In a powered glove this rigid link lies on the index finger's first bone, filling 37 mm between a 14 mm gap at the knuckle and a 16 mm gap at the middle joint, where steel strips bend up to 60 and 70 degrees. Measured up from its underside, a 6 x 0.15 mm strip runs at 0.9 mm, a sliding 4 x 0.18 strip at 5.3 and a 6 x 0.18 strip at 5.5, with pairs of 1 x 6 mm spring pins 2.65 mm each side of the centreline, 5 mm from the rear end and 10.5 mm from the front. A 13 x 0.8 mm finger strap must slide 11 mm, its edges staying between 11 and 35 mm from the rear end; the next finger's centreline is 20 mm away, a joint carries up to 140 N mm, and we need 50 a year.

Two flat slots have to run the whole 37 mm, which rules out milling, and 50 a year won't pay for a mould with such thin cores. I have it laser-sintered in PA12.

The body is 8 mm wide and 6.4 mm high, just over the 6 mm pins. Both slots are 6.3 x 0.5 mm; the upper one takes two strips, 0.36 mm together. Over the last 4 mm at each end the slot floors fall away, so the strips don't kink over a lip. The lower floor curves at R20, close to the 19.6 mm radius of the bottom strip at 70 degrees, and the upper one at R40.

The 140 N mm become 140 / 4.4 = 32 N in the strips, 16 N a pin. The four pin seats are drilled in a jig, because they set the joint gaps.

A keeper on each side leaves the strap a slot 25 mm long and 1.2 mm wide, so it rides 12 mm. Over the keepers the link is 12.4 mm wide, well inside the finger pitch.

The part in build123d (millimetres):

```python
"""Index proximal segment."""

import math
from build123d import *

HAND_HEIGHT, HAND_PITCH = 215, 55
HAND = Pos(0, 0, HAND_HEIGHT) * Rot(0, -HAND_PITCH, 0)
SIDES = (-1, 1)  # thumb side, little-finger side
PLAY = 0.15  # a side, between printed pieces
SEGMENT_W, SEGMENT_H, SEGMENT_R = 8, 6.4, 1
BLADE_W, BOTTOM_T, TOP_T, DRIVE_W, DRIVE_T = 6, 0.15, 0.18, 4, 0.18
BOTTOM_Z, SPACING, TOP_Z = 0.9, 4.4, 5.5  # the top blade lies on the drive blade and backs it against buckling
DRIVE_Z = BOTTOM_Z + SPACING
LAYERS = ((BOTTOM_Z, BOTTOM_T), (DRIVE_Z, DRIVE_T), (TOP_Z, TOP_T))
SLOT_H = 0.5  # the least gap that sintered nylon keeps open
UPPER_SLOT_Z, LOWER_MOUTH_R, UPPER_MOUTH_R = 5.1, 20, 40  # at each mouth the slots' floors fall away on these radii
PIN_D = 1
PIN_END = 1.8
PIN_Y = (DRIVE_W + PIN_D) / 2 + PLAY
TIP_L = 11
KEEPER_GAP, KEEPER_T, KEEPER_H, KEEPER_POST = 1.2, 1, 4.8, 1.5
GAPS, POSE, SPANS = (14, 16, 10), (23, 33, 28), (60, 70, 45)
MOUTHS, STOP_PINS, ROOT_PINS = (4, 4, 3), (8, 10.5, 4.5), (5, 5, 4)  # length of the mouths at each gap, and the pins behind and before it
BOWING = (0.7, 1.3, 0.1)  # pushed blades bow outward: what that adds to each top blade's slide, and to the stroke
PROXIMAL_L = {"index": 37, "middle": 41, "ring": 32, "little": 27}
MEDIAL_L = {"index": 19, "middle": 22, "ring": 19, "little": 18}
FINGER_PITCH = 20
OUTER_Z = -2.6
OUTER_Y = 1.5 * FINGER_PITCH
PROXIMAL_STRAP_X = 15  # behind the segment's front end
STRAP_RIDE = (5, 7)  # a strap rides in its keepers, back as the finger opens and forward as it closes, as far as its segment is long
STROKE = SPACING * math.radians(sum(SPANS)) + sum(BOWING)
BENT = SPACING * math.radians(sum(POSE)) / STROKE  # the share of its stroke that a half-closed finger has used
RANGES = [(-max(angle, span * BENT), span - min(angle, span * BENT)) for angle, span in zip(POSE, SPANS)]  # from straight to the whole span, and a few degrees past one of these
FINGER_STRAP_W = 13
COUPLER_X = -43
SLIDER_REAR = COUPLER_X + 5
CUT = Mode.SUBTRACT


def step(run):
    if not isinstance(run, tuple):
        return Pos(run, 0, 0)
    angle, radius = run
    centre = -math.copysign(radius, angle)
    return Pos(0, 0, centre) * Rot(0, angle, 0) * Pos(0, 0, -centre)


class Digit:
    """A chain of segments. Joint k lies in the gap between fronts[k] and rears[k]; each place is on a segment's underside."""

    def __init__(self, name, base, lengths, gaps, pose, ranges, mouths, stop_pins, root_pins, layers, blade_x, bowing=(0, 0)):
        self.name, self.lengths, self.gaps, self.pose, self.ranges = name, lengths, gaps, pose, ranges
        self.mouths, self.stop_pins, self.root_pins, self.blade_x, self.bowing = mouths, stop_pins, root_pins, blade_x, bowing
        (self.bottom_z, self.bottom_t), (self.middle_z, self.middle_t), (self.top_z, self.top_t) = layers
        self.joints = range(len(gaps))
        self.fronts, self.rears = [base], []
        for k in self.joints:
            self.rears.append(self.fronts[k] * Pos(-mouths[k], 0, self.bottom_z) * step(self.bend(k, self.bottom_z)) * Pos(-mouths[k], 0, -self.bottom_z))
            self.fronts.append(self.rears[k] * Pos(lengths[k], 0, 0))

    def bend(self, k, z):
        """The bend of a layer at height z, through gap k and its two mouths. The bottom blade keeps its length."""
        return self.pose[k], (self.gaps[k] + 2 * self.mouths[k]) / math.radians(self.pose[k]) + z - self.bottom_z

    def pivot(self, k):
        angle, radius = self.bend(k, self.bottom_z)
        return self.fronts[k] * Pos(radius * math.tan(math.radians(angle / 2)) - self.mouths[k], 0, self.bottom_z)

    def lap(self, k, pins):
        """The flat end of a blade that is pinned beside gap k."""
        return pins[k] + PIN_END - self.mouths[k]

    def bottom_runs(self, k):
        return [self.lap(k, self.stop_pins), self.bend(k, self.bottom_z), self.lap(k, self.root_pins)]

    def top_slide(self, k):
        """How far top blade k slides into its pocket, and out of it."""
        return [abs(math.radians(angle)) * (self.top_z - self.bottom_z) + bow for angle, bow in zip(self.ranges[k], (0, self.bowing[k]))]

    def top_runs(self, k):
        return [self.lap(k, self.stop_pins) + self.top_slide(k)[1], self.bend(k, self.top_z), self.lap(k, self.root_pins)]

    def middle_runs(self):
        runs = []
        for k, length, mouth in zip(self.joints, (-self.blade_x, *self.lengths), (0, *self.mouths)):
            runs += [length - mouth - self.mouths[k], self.bend(k, self.middle_z)]
        return runs + [self.lap(-1, self.root_pins)]

    def pins(self, n):
        """The pins of segment n, the base being 0: a pair at each gap, but in the tip one pin through all three blades."""
        if n == len(self.gaps):
            return [(self.root_pins[-1], 0)]
        rows = (self.root_pins[n - 1], self.lengths[n - 1] - self.stop_pins[n]) if n else (-self.stop_pins[0],)
        return [(x, side * PIN_Y) for x in rows for side in SIDES]


def finger(name, y, z):
    return Digit(name, HAND * Pos(0, y, z), (PROXIMAL_L[name], MEDIAL_L[name], TIP_L), GAPS, POSE, RANGES, MOUTHS, STOP_PINS, ROOT_PINS, LAYERS, SLIDER_REAR, BOWING)


INDEX = finger("index", -OUTER_Y, OUTER_Z)


def segment_section():
    with BuildSketch(Plane.YZ) as section:
        Rectangle(SEGMENT_W, SEGMENT_H, align=(Align.CENTER, Align.MIN))
        fillet(section.vertices().group_by(Axis.Y)[-1], SEGMENT_R)
        fillet(section.vertices().group_by(Axis.Y)[0], SEGMENT_R / 2)
    return section.sketch


def blade_slots(rear, front, rear_mouth, front_mouth):
    """The slot of the bottom blades and that of the two upper layers, seen from the side."""
    with BuildSketch(Plane.XZ) as slots:
        for floor, radius in ((BOTTOM_Z - BOTTOM_T / 2, LOWER_MOUTH_R), (UPPER_SLOT_Z, UPPER_MOUTH_R)):
            with Locations((rear, floor)):
                Rectangle(front - rear, SLOT_H, align=Align.MIN)
            for end, mouth in ((rear, rear_mouth), (front, -front_mouth)):
                if mouth:
                    lip = (end, floor - radius + math.sqrt(radius**2 - mouth**2))
                    with BuildLine():
                        Polyline(lip, (end, floor + SLOT_H), (end + mouth, floor))
                        TangentArc((end + mouth, floor), lip, tangent=(-mouth, 0))
                    make_face()
    return slots.sketch


def pin_seats(digit, n):
    with Locations(digit.pins(n)):
        Hole(PIN_D / 2)


def keeper_slot(length, strap_x, strap_w, ride=STRAP_RIDE):
    """Rear and front end of the slot in which a strap rides."""
    return max(strap_x - strap_w / 2 - ride[0], KEEPER_POST), min(strap_x + strap_w / 2 + ride[1], length - KEEPER_POST)


def proximal_slot(digit):
    return keeper_slot(digit.lengths[0], digit.lengths[0] - PROXIMAL_STRAP_X, FINGER_STRAP_W)


def strapped_segment(digit, n, rear, front):
    """A segment with a keeper on each side, through which its strap goes over the top."""
    length, slot, middle = digit.lengths[n - 1], front - rear, (rear + front) / 2
    with BuildPart() as segment:
        extrude(segment_section(), amount=length)
        with BuildSketch(Plane.XY.offset(SEGMENT_R / 2)):
            with Locations((middle, 0)):
                RectangleRounded(slot + 2 * KEEPER_POST, SEGMENT_W + 2 * (KEEPER_GAP + KEEPER_T), SEGMENT_R)
            with Locations([(middle, side * (SEGMENT_W + KEEPER_GAP) / 2) for side in SIDES]):
                Rectangle(slot, KEEPER_GAP, mode=CUT)
        extrude(amount=KEEPER_H - SEGMENT_R / 2)
        extrude(blade_slots(0, length, digit.mouths[n - 1], digit.mouths[n]), amount=BLADE_W / 2 + PLAY, both=True, mode=CUT)
        pin_seats(digit, n)
    return segment.part


digit = INDEX

result = strapped_segment(digit, 1, *proximal_slot(digit))
```
